On each ceramic of a half-bridge module, one conductor joins the upper switch to the lower one and to the output terminal. We need 300,000 a year, brazed to ceramics of 24 x 56 mm; we cannot etch.

From the ceramic's centre, x across and y along, it must carry:
- an IGBT, 12 x 12 mm, at (-4.5, 15.5), and a diode, 8 x 9 mm, at (6.5, 15.5), soldered down;
- fifteen 0.5 mm bond wires from the upper switch, landing in a row at y = -6.5 from x = -9.2 to 4.4, with flat feet 1.5 mm long;
- a terminal's foot, 6 mm wide, at x = -7.7 from y = -3.1 to 2.4.

Copper at other potentials, up to 1200 V away, lies below y = -9; at x above 6 from there to y = -4; at x above -3.35 between y = -4 and 5; at x above -5 between y = 5 and 8; and above y = 23. Gel fills the gaps. Current is 150 A.

Three jobs in three places give a C-shaped island: a chip pad of 22 x 13 mm at one end, a landing strip of 16 x 3 mm at the other, and the foot's pad on the side that joins them. It is blanked from 0.3 mm oxygen-free copper foil, since we cannot etch.

The gap to all neighbouring copper and to the ceramic's edge is 1 mm. That gives the gel room to flow in and allows for placing loose foils in a nest.

The landing strip is the tightest section. The IGBT's wires land away from the foot, so 150 A runs along 3 x 0.3 = 0.9 mm², or 167 A/mm². It makes about 0.5 W per millimetre of length when warm, and the ceramic below takes that away for a rise of a few kelvin. The 3 mm width also holds the 1.5 mm wire feet with room for the bonder's scatter. The neck to the chip pad is 5 mm wide. Corners have 0.4 mm radii.

The model, in FreeCAD:

```python
"""Output island."""

import FreeCAD as App
import Part
from FreeCAD import Vector

FOOT_X = 7.7
CERAMIC_L = 24
FOIL_T = 0.3
FOIL_R = 0.4
GAP = 1
PAD_IN = 9
PAD_OUT = 22
NECK_W = 5
LAND_W = 3
FOIL_L = CERAMIC_L - 2 * GAP
LAND_OUT = PAD_IN - GAP
LAND_IN = LAND_OUT - LAND_W
SIDE_X = FOIL_L / 2
NECK_X = FOIL_L / 2 - NECK_W
SOLE_X, SOLE_Y = (FOOT_X + GAP) / 2, LAND_IN - GAP  # inner corner of an outer foot's pad
ISLANDS = {
    "Plus": [(-SIDE_X, -PAD_OUT), (SIDE_X, -PAD_OUT), (SIDE_X, SOLE_Y), (SOLE_X, SOLE_Y), (SOLE_X, -SOLE_Y),
             (NECK_X, -SOLE_Y), (NECK_X, -PAD_IN), (-SIDE_X, -PAD_IN)],
    "Output": [(SIDE_X, PAD_OUT), (-SIDE_X, PAD_OUT), (-SIDE_X, -LAND_OUT), (NECK_X - GAP, -LAND_OUT), (NECK_X - GAP, -LAND_IN),
               (-SOLE_X, -LAND_IN), (-SOLE_X, SOLE_Y), (-NECK_X, SOLE_Y), (-NECK_X, PAD_IN), (SIDE_X, PAD_IN)],
    "Minus": [(GAP - NECK_X, LAND_OUT), (GAP - NECK_X, LAND_IN), (GAP - SOLE_X, LAND_IN), (GAP - SOLE_X, -SOLE_Y),
              (SOLE_X - GAP, -SOLE_Y), (SOLE_X - GAP, LAND_IN), (SIDE_X, LAND_IN), (SIDE_X, LAND_OUT)]}
name = "Output"

points = [Vector(x, y, 0) for x, y in ISLANDS[name]]
plan = Part.Face(Part.makePolygon(points + points[:1]))
foil = plan.extrude(Vector(0, 0, FOIL_T))
corners = [e for e in foil.Edges if e.BoundBox.ZLength > FOIL_T / 2]
foil = foil.makeFillet(FOIL_R, corners)

result = foil
Part.show(result)
```
